- Hand nut that clamps a round handle of 20 to 24 mm in a plastic socket, and frees it when loosened.
- Datum: upper end of the socket's thread; heights go up the handle.
- Thread: right-hand, 2.5 mm pitch, 33.6 mm over the crests, 31.8 mm at the root, from −17 to 0 mm. Its groove is a 70° V with a rounded root.
- Six spring fingers stand above it, to +16.5 mm. Their outer pads are 29.6 mm wide at +15 mm. Each must go in by 2.05 mm for the thinnest handle, and springs back by itself.
- A clip on the socket reaches up to −21.5 mm.
- Tightened by hand with 2 to 3 Nm, sometimes with damp hands. It must not work loose.
- A plain handle must bear a 100 N pull.
- 50,000 a year.

The nut turns a hand's twist into an even squeeze on six fingers. A 12° cone needs 2.05 / tan 12° = 9.6 mm of travel for a 20 mm handle. After 11.5 mm a shoulder meets the end of the socket's thread, and the nut still clears the clip. The throat is 24.6 mm wide, to pass the thickest handle.

At 2.5 mm pitch the helix angle is only 1.4°, so friction holds the nut. The pull that the handle bears is still to be tested.

It is moulded in PP along its axis. Four rounded thread turns overlap the socket's by 0.6 mm. They stand 0.9 mm in from the bore, so stripping them off the core stretches them by 0.9 / 16.2 = 5.6%, and no unscrewing core is needed. The nearly square lip lets the mould part there, which leaves the mouth free to swell.

Six raised grips, 42.4 mm across, give damp hands a hold. They narrow into fins and follow the draw.

The model, in CadQuery:

```python
"""Collet nut, with its mouth at z = 0. When slack, the mouth lies 8.65 mm below the upper end of the socket's thread.

GROOVE_Z, THREAD_END, PAD_Z and NUT_Z are heights on the socket, counted from 89 mm below that end.
"""

from math import radians, sin, tan
import cadquery as cq


def slope(angle):
    return tan(radians(angle))


GROOVE_Z = 69
THREAD_END = 89
PITCH = 2.5
ROOT_R = 15.9
THREAD_FLANK = 35
PAD_R = 14.8
PAD_Z = 104
NUT_L, NUT_R, NUT_WAIST_R, NUT_TOP_R, NUT_RIM_R = 44, 19.6, 16.7, 15.3, 1
NUT_KNEE, NUT_WAIST = 19.5, 26.5
NUT_LIP_R = 0.4  # nearly square, so that the mouth is free to swell off the core
GRIPS, GRIP_START, GRIP_R, GRIP_W, GRIP_EDGE_R, FIN_W = 6, 15, 21.2, 11, 0.6, 3.4
NUT_BORE_R, THROAT_R, CONE, NUT_TRAVEL = 17.1, 12.3, 12, 11.5
RIDGE_R, RIDGE_NOSE = 16.2, 0.45  # thread as deep as PP can be stripped off its core
RIDGE_Z, RIDGE_TURNS, SPARE_TURNS = 1.1, 4, 5
NUT_TURN = -7
NUT_Z = GROOVE_Z + PITCH * (SPARE_TURNS + NUT_TURN / 360) - RIDGE_Z
THROAT_Z = PAD_Z + 0.1 - NUT_Z + (PAD_R - THROAT_R) / slope(CONE)  # the slack nut's cone just clears the fingers


def between(low, high):
    """Selects the sketch vertices from one height to another."""
    return cq.selectors.BoxSelector((-50, low - 0.1, -1), (50, high + 0.1, 1))


def thread_turn(tip_r, wide_r, nose):
    """One right-hand turn of a round-nosed V that points at the axis, from +x at z = 0."""
    apex = tip_r + nose - nose / sin(radians(THREAD_FLANK))
    spread = (wide_r - apex) * slope(THREAD_FLANK)
    section = (
        cq.Sketch()
        .polygon([(apex, 0), (wide_r, -spread), (wide_r, spread), (apex, 0)])
        .vertices("<X")
        .fillet(nose)
        .reset()
    )
    helix = cq.Wire.makeHelix(PITCH, PITCH, tip_r)
    return cq.Workplane("XZ").placeSketch(section).sweep(helix, isFrenet=True)


def nut_grips():
    """Raised pads that narrow into fins above the nut's shoulder."""
    side = [(GRIP_W / 2, -1), (GRIP_W / 2 - 0.4, NUT_KNEE), (FIN_W / 2, NUT_WAIST + 1), (FIN_W / 2 - 0.5, NUT_L)]
    face = (
        cq.Sketch()
        .polygon([*side, *[(-x, y) for x, y in reversed(side)], side[0]])
        .vertices(between(NUT_KNEE, NUT_WAIST + 1))
        .fillet(4)
        .reset()
    )
    profile = (
        cq.Sketch()
        .polygon([(0, NUT_LIP_R), (GRIP_R, NUT_LIP_R), (GRIP_R - 0.6, NUT_KNEE), (NUT_WAIST_R + 2.2, NUT_WAIST),
                  (NUT_TOP_R + 1, NUT_L - 2), (NUT_TOP_R - 1, NUT_L - 1), (0, NUT_L - 1), (0, NUT_LIP_R)])
        .vertices(between(NUT_KNEE, NUT_WAIST))
        .fillet(8)
        .reset()
        .vertices(between(NUT_L - 2, NUT_L - 2))
        .fillet(NUT_RIM_R)
        .reset()
    )
    envelope = cq.Workplane("YZ").placeSketch(profile).revolve(360, (0, 0, 0), (0, 1, 0))
    grip = (
        cq.Workplane("YZ", origin=(THROAT_R + 1, 0, 0))
        .placeSketch(face)
        .extrude(GRIP_R)
        .intersect(envelope)
        .edges()
        .filter(lambda e: e.geomType() == "BSPLINE" and 2 <= e.Center().z <= NUT_L - 3)
        .fillet(GRIP_EDGE_R)
        .val()
    )
    return (
        cq.Workplane("XY")
        .polarArray(0, GRIP_START, 360, GRIPS)
        .eachpoint(lambda loc: grip.moved(loc), True)
    )


ridge = thread_turn(RIDGE_R, NUT_BORE_R + 0.2, RIDGE_NOSE)
thread_l, stop = RIDGE_TURNS * PITCH, THREAD_END - NUT_Z + NUT_TRAVEL  # stop: a shoulder, which meets the end of the socket's thread
profile = (
    cq.Sketch()
    .polygon([(0, 0), (NUT_R, 0), (NUT_R - 0.4, NUT_KNEE), (NUT_WAIST_R, NUT_WAIST), (NUT_TOP_R, NUT_L), (0, NUT_L), (0, 0)])
    .vertices(between(NUT_KNEE, NUT_WAIST))
    .fillet(3)
    .reset()
    .vertices(cq.selectors.NearestToPointSelector((NUT_R, 0, 0)))
    .fillet(NUT_LIP_R)
    .reset()
    .vertices(cq.selectors.NearestToPointSelector((NUT_TOP_R, NUT_L, 0)))
    .fillet(NUT_RIM_R)
    .reset()
)
bore = (
    cq.Workplane("XZ")
    .polyline([(0, 0), (NUT_BORE_R, 0), (NUT_BORE_R - 0.15, thread_l), (NUT_BORE_R - 0.05, thread_l + 1), (NUT_BORE_R - 0.17, stop - 0.6),
               (ROOT_R + 0.2, stop), (THROAT_R + (THROAT_Z - stop) * slope(CONE), stop), (THROAT_R, THROAT_Z),
               (THROAT_R + 0.3, NUT_L), (0, NUT_L)])
    .close()
    .revolve(360, (0, 0, 0), (0, 1, 0))
)
nut = (
    cq.Workplane("XZ")
    .placeSketch(profile)
    .revolve(360, (0, 0, 0), (0, 1, 0))
    .union(nut_grips())
    .cut(bore)
)
for turn in range(RIDGE_TURNS):
    nut = nut.union(ridge.translate((0, 0, RIDGE_Z + turn * PITCH)))

result = nut
```
